- Two short side members close a satellite's battery bay, one at each end, and carry the solar wing's root brackets: 2,880 a year. One part should serve both ends.
- Datum: distance from the front member's face, and height from the deck.
- The gap between front and rear members is 255 mm. Height is 100, and the frame line is 25 wide.
- The bracket's 8 mm foot lies on the outer face from 160 to 285 mm, across the joint with the rear member. It is held by four M6 × 20 screws at 175 and 239 mm, heights 32 and 68.
- The wing drive puts up to 28 N m into the bracket. Launch adds about 250 N.
- A round connector sits on the outer face at 60 mm, height 50. Its body behind the flange is 31 mm across and reaches 12 mm in. Four M3 screws hold it on a 31.75 mm square.

Everything here bolts to one face from outside, so thread depth matters more than a closed section. I choose an extruded 6061-T6 channel with a 12 mm web and 7 mm flanges, sawn to 255 mm and welded in. Under the bracket's foot the weld to the rear member is ground flush, so that the foot lies flat.

An M6 × 20 screw through an 8 mm foot leaves 12 mm, so the web gives it thread for its whole length. The 28 N m, shared by four screws 36.7 mm from their centre, is only about 190 N each. The connector's body also ends level with the back of the web.

The open back leaves the cable and its connector within reach, which a box would not. The 33 mm cut-out clears the 31 mm body by 1 mm all round. Every hole lies on mid-height or in pairs about it, so the same piece turned over fits the other end.

The part in CadQuery (millimetres):

```python
"""Step rail.

The origin is the rail's centre: the front member's face lies at X = -127.5, the deck at Z = -50.
The constants below are places in the satellite, where that face is at Y = 440 and the deck at Z = 90.
"""

import cadquery as cq


def corners(length, width, x=0, y=0):
    return [(x + i * length / 2, y + j * width / 2) for i in (-1, 1) for j in (-1, 1)]


REAR_Y = 720
STEP_Y = 440
FLOOR = 90
RAIL_W, RAIL_H = 25, 100
HEAVY_WEB, HEAVY_FLANGE = 12, 7  # the rails that carry brackets
RAIL_MID = FLOOR + RAIL_H / 2
SIDE_BAY = REAR_Y - RAIL_W - STEP_Y  # gap between the front and rear members
BATTERY_Y = STEP_Y + SIDE_BAY / 2
RAIL_SOCKET_AT = (500, RAIL_MID)
RAIL_SOCKET_BOLTS = corners(31.75, 31.75)
RAIL_CUT_OUT = 33
ROOT_BOLTS = corners(64, 36, 647, RAIL_MID)

HEAVY_HALF = [
    (-RAIL_W / 2, -RAIL_H / 2),
    (RAIL_W / 2, -RAIL_H / 2),
    (RAIL_W / 2, HEAVY_FLANGE - RAIL_H / 2),
    (HEAVY_WEB - RAIL_W / 2, HEAVY_FLANGE - RAIL_H / 2),
]
HEAVY_SECTION = HEAVY_HALF + [(y, -z) for y, z in reversed(HEAVY_HALF)]

bar = (
    cq.Workplane("YZ")
    .polyline(HEAVY_SECTION)
    .close()
    .extrude(SIDE_BAY / 2, both=True)
    .edges("|X exc (<Y or >Y)")
    .fillet(2)
    .edges("|X and (<Y or >Y)")
    .fillet(0.5)
)

socket = RAIL_SOCKET_AT[0] - BATTERY_Y
result = (
    bar.faces("<Y")
    .workplane(origin=(0, 0, 0))
    .pushPoints([(y - BATTERY_Y, z - RAIL_MID) for y, z in ROOT_BOLTS])
    .hole(6)
    .pushPoints([(socket, 0)])
    .hole(RAIL_CUT_OUT)
    .pushPoints([(socket + x, z) for x, z in RAIL_SOCKET_BOLTS])
    .hole(3)
)
```
